Please design the bottom flange of a cross beam in a low cart that carries sheet packs of 3 t. The cart has two such beams, so we need 80 flanges a year.

The beam's web is a 10 mm plate, upright on the flange's middle. Its lower edge is 27 above the floor. Where six ribs cross the beam, the web is notched from above and only 113 of its height remains. Treat the beam there as web and flange alone. The bending moment reaches 5 kN m, with the flange in tension.

At both ends the flange meets end plates 125 wide, 2,700 apart. Keep at least 10 clear of the floor, which is dusty and not quite even.

At the notches the web alone, 113 high, would see 5e6 / 21,280 = 235 MPa, the yield stress of S235. The flange has to bring that down.

I use a flat bar of 125 x 12. With the 113 web it makes a T section whose second moment of area is 3.74e6 mm⁴. The flange then sees 44 MPa and the web's top edge 123 MPa.

The width equals the end plates', so the corner welds run right across. The 12 thickness puts the underside 15 above the floor, 5 more than asked.

The bar is sawn to 2,700 from standard S235 flat. It has no holes: web and end plates are welded on, and the finished cart is painted.

CAD program (OpenSCAD, mm):

```openscad
// Cart flange.

$fn = 96;

tine_pitch = 52;
cart_rib_width = 100;
cart_half = 25 * tine_pitch + cart_rib_width / 2;
cart_flange = [2 * cart_half, 125, 12];

cube(cart_flange, center = true);
```
